At the tip of a 16 mm tubular mast, a small camera watches a window cleaning robot at work, and it needs a housing that fixes it to the mast and keeps rain out; 20 a year. The camera is 19 mm square with a 14 mm lens, and is 24 mm deep behind its front with its transmitter, which reaches 22 mm to one side of the lens axis; a 5 mm lead leaves on the lens side, and an aerial with a 6.35 mm thread on one end. The mast arrives from the lens side at 23° to the line of sight and has a hole for a 4 mm cross pin, 14 mm from its tip, while the load is little more than the head's own weight, shaken by wind.

An odd angle between mast and lens, at 20 pieces a year, points to sintered PA12: the socket can grow out of the box at 23° without tooling or a bracket. It is dyed black.

The box measures 62 × 34 × 30 mm with 2 mm walls and 4 mm rounded edges. It is open at the back, so camera and transmitter go in from behind as one unit. Two screw bosses in opposite corners hold a lid and leave the middle free for the camera.

The mast's socket is 28 mm deep and 24 mm across, with a bore of 16.3 mm. The 4 mm pin crosses it at half depth and stops the head from turning or slipping off. The socket's floor lies outside the box, so the mast takes no room from the camera.

The holes follow the parts: 14.3 mm for the lens, 5.4 mm for the lead and 6.5 mm for the aerial. The lens hole is sealed with silicone when the camera is bedded in. Rain would also get in round the lead, round the aerial's thread and under the lid, so these get a bead of silicone too as the head is closed.

CAD program (OpenSCAD, mm):

```openscad
// Head case. Open toward -y; the lens looks back at robot and glass.

$fn = 96;
eps = 0.01;

PIN_D = 4;
MAST_D = 16;
MAST_PATH = [[0, 0, 0], [0, 0, 185], [-19, 0, 365], [-66, -502, 365]];
HEAD_SIZE = [62, 34, 30];
HEAD_WALL = 2;
HEAD_YAW = 18;
HEAD_SOCKET_X = 21;
HEAD_SOCKET_L = 28;
LENS_X = -10;
LENS_D = 14;
HEAD_SCREWS = [[-25, 9], [25, -9]];
X = [1, 0, 0];
Y = [0, 1, 0];
Z = [0, 0, 1];

MAST_WAY = MAST_PATH[3] - MAST_PATH[2];
SOCKET_ANGLE = atan2(-MAST_WAY[1], -MAST_WAY[0]) - HEAD_YAW;
SOCKET_WAY = [cos(SOCKET_ANGLE), sin(SOCKET_ANGLE), 0];
SOCKET_AT = [HEAD_SOCKET_X, HEAD_SIZE[1] / 2 + 4, 0];
HEAD_PIN = HEAD_SOCKET_L / 2; // from the mast's end
CAMERA_LEAD_AT = [4, HEAD_SIZE[1] / 2, -8];
AERIAL_AT = [-HEAD_SIZE[0] / 2, 4, -4];

w = HEAD_SIZE[0];
d = HEAD_SIZE[1];
h = HEAD_SIZE[2];
wall = HEAD_WALL;

// A cylinder from a point along a unit vector.
module rod(at, along, d, length) {
    translate(at)
        rotate([0, acos(along[2]), atan2(along[1], along[0])])
            cylinder(d = d, h = length);
}

// A hole through a wall, from its mouth.
module wall_hole(at, along, d) {
    rod(at - along * eps, along, d, wall + 2 * eps);
}

// A block with edges rounded along y, from y toward -y.
module rounded_block(width, height, r, y, length) {
    translate([0, y, 0])
        rotate([90, 0, 0])
            linear_extrude(length)
                offset(r = r)
                    square([width - 2 * r, height - 2 * r], center = true);
}

module shell() {
    difference() {
        union() {
            rounded_block(w, h, 4, d / 2, d);
            rod(SOCKET_AT - SOCKET_WAY * 12, SOCKET_WAY, MAST_D + 8, HEAD_SOCKET_L + 12);
        }
        rounded_block(w - 2 * wall, h - 2 * wall, 2, d / 2 - wall, d);
    }
}

difference() {
    union() {
        shell();
        for (s = HEAD_SCREWS)
            rod([s[0], -d / 2, s[1]], Y, 9, d - 1);
    }

    for (s = HEAD_SCREWS)
        rod([s[0], -d / 2 - eps, s[1]], Y, 2.3, 10 + eps);

    // mast socket and its pin
    rod(SOCKET_AT, SOCKET_WAY, MAST_D + 0.3, HEAD_SOCKET_L + eps);
    rod(SOCKET_AT + SOCKET_WAY * HEAD_PIN + Z * h / 2, -Z, PIN_D, h);

    // lens, camera lead and aerial
    wall_hole([LENS_X, d / 2, 0], -Y, LENS_D + 0.3);
    wall_hole(CAMERA_LEAD_AT, -Y, 5.4);
    wall_hole(AERIAL_AT, X, 6.5);
}
```
